A telescopic column is clamped by squeezing a nylon liner round its inner tube. Your part does the squeezing. Origin on the column's axis, x to the right, y to the back, heights from the middle of the clamp.

The housing has a window in its right wall, 18 mm wide (y −25 to −7) and 17 mm high, with 1.5 degrees of draft. It runs from the outer face at x = 19.5 in to x = 1.5. An M8 bolt passes along x at y = −18. A washer, 16 mm across, and a wing nut press from outside.

The liner is 24.6 mm outside, centred on the axis and taller than the window. It has a slit at the front, 1.25 mm either side of x = 0, which your part shouldn't touch.

Hand torque reaches 3 N m, or about 1,900 N in the bolt. The nut must never bottom on the housing. The outer face shows, next to chrome. One per stand, 20,000 stands a year.

The part is a plug that slides in the window and presses a hollow face on the liner. Zinc die casting gives that shape finished, and chrome matches the housing.

It is 17.5 × 16.5 mm, 0.5 mm under the window, with the same draft. It spans x = 2.7 to 20.7. So it stands 1.2 mm proud of the housing, has 1.2 mm to travel inside, and the washer bears on it alone. Its inner end also stays clear of the slit.

The hollow has the liner's own radius, 12.3 mm, and wraps about 40° of it. Seen along the bolt, the contact is about 4.2 × 16 mm, so 1,900 N presses with 28 MPa, which nylon bears. The slanting contact pushes the jaw forward onto the window's front wall, which takes that thrust.

The bolt's hole is cored, 8.8 mm at the outer face and widening inward, so it needs no drilling.

The model, in OpenSCAD:

```openscad
// Jaw. The wing nut pushes it along the bolt against the liner. Here z = 0 lies 11.5 mm below the middle of the clamp

$fn = 96;
eps = 0.01;

DRAFT = 1.5;
BLOCK_W = 39;
BLOCK_H = 23;
BOLT_Y = -18;
LINER_D = 24.6;
WINDOW_Y = -16;
WINDOW_W = 18;
WINDOW_H = 17;
WINDOW_END = 1.5;
JAW_PLAY = 0.5;
JAW_TRAVEL = 1.2;
BOLT_D = 8;

// The jaw's window in the side of the block; with play, the jaw itself, which bears on the window's front wall.
module window_core(play = 0, proud = 0) {
    depth = BLOCK_W / 2 - WINDOW_END;
    r = 1.5 + play;
    translate([BLOCK_W / 2 + proud, WINDOW_Y - play / 2, BLOCK_H / 2])
        rotate([0, -90, 0])
            hull()
                for (x = [-1, 1], y = [-1, 1])
                    translate([x * ((WINDOW_H - play) / 2 - r), y * ((WINDOW_W - play) / 2 - r), 0])
                        cylinder(h = depth, r1 = r, r2 = r - depth * tan(DRAFT));
}

module bolt_hole() {
    translate([BLOCK_W / 2 + JAW_TRAVEL + eps, BOLT_Y, BLOCK_H / 2])
        rotate([0, -90, 0])
            cylinder(h = BLOCK_W / 2, r1 = BOLT_D / 2 + 0.4, r2 = BOLT_D / 2 + 0.9);
}

module liner() {
    cylinder(h = BLOCK_H, d = LINER_D, $fn = 192);
}

difference() {
    window_core(JAW_PLAY, JAW_TRAVEL);
    bolt_hole();
    liner();
}
```
